Design the arm by which a user tightens the lock of a desk lamp. It is soldered into a polished brass hub, in a radial socket 8 mm across whose floor lies 3 mm beyond the hub's axis and whose rim lies 7 mm in front of it. Tightening takes 566 N mm about that axis, and no more than 40 N from the fingers; less is better. Someone may lean on the end with 150 N, and it must not bend. Nothing stands in its way as it sweeps round. It is handled daily in dry rooms, and 2,000 are needed each year.

The arm is turned from C360 brass bar, to match the hub and take the same polish. Soft solder keeps the bar hard.

It stands 44 mm out of the socket, so its tip is 51 mm from the axis. With the fingers at 45 mm the lock needs 566 / 45 = 13 N, a third of what is allowed.

The root is 7.9 mm across and fills the 10 mm depth of the socket, which takes the bending and leaves the solder only to hold the arm in. At 150 N on the tip the root sees 150 x 44 = 6,600 N mm, or about 136 N/mm², well below the yield of hard brass. Bending falls towards the end, so the arm tapers to 5.5 mm. The tip has a 1 mm radius for the fingers, and the root a small chamfer to start it in the socket.

The part in FreeCAD (millimetres):

```python
"""Lever, along z; z = 0 is at the socket's rim, 7 mm in front of the hub's axis."""

import FreeCAD as App
import Part
from FreeCAD import Vector

SLIP = 0.1  # play of slip fits and soldered laps
EDGE = 0.5  # broken edges
LEVER_L = 44
LEVER_TIP_D = 5.5
LEVER_HOLE, LEVER_SHANK = 8, 10


r = (LEVER_HOLE - SLIP) / 2
end = Part.makeCone(r - EDGE, r, EDGE, Vector(0, 0, -LEVER_SHANK))
shank = Part.makeCylinder(r, LEVER_SHANK - EDGE, Vector(0, 0, EDGE - LEVER_SHANK))
lever = Part.makeCone(r, LEVER_TIP_D / 2, LEVER_L)
lever = lever.makeFillet(1, [e for e in lever.Edges if e.BoundBox.ZMin > LEVER_L - EDGE])
lever = shank.fuse([end, lever])

result = lever
Part.show(result)
```
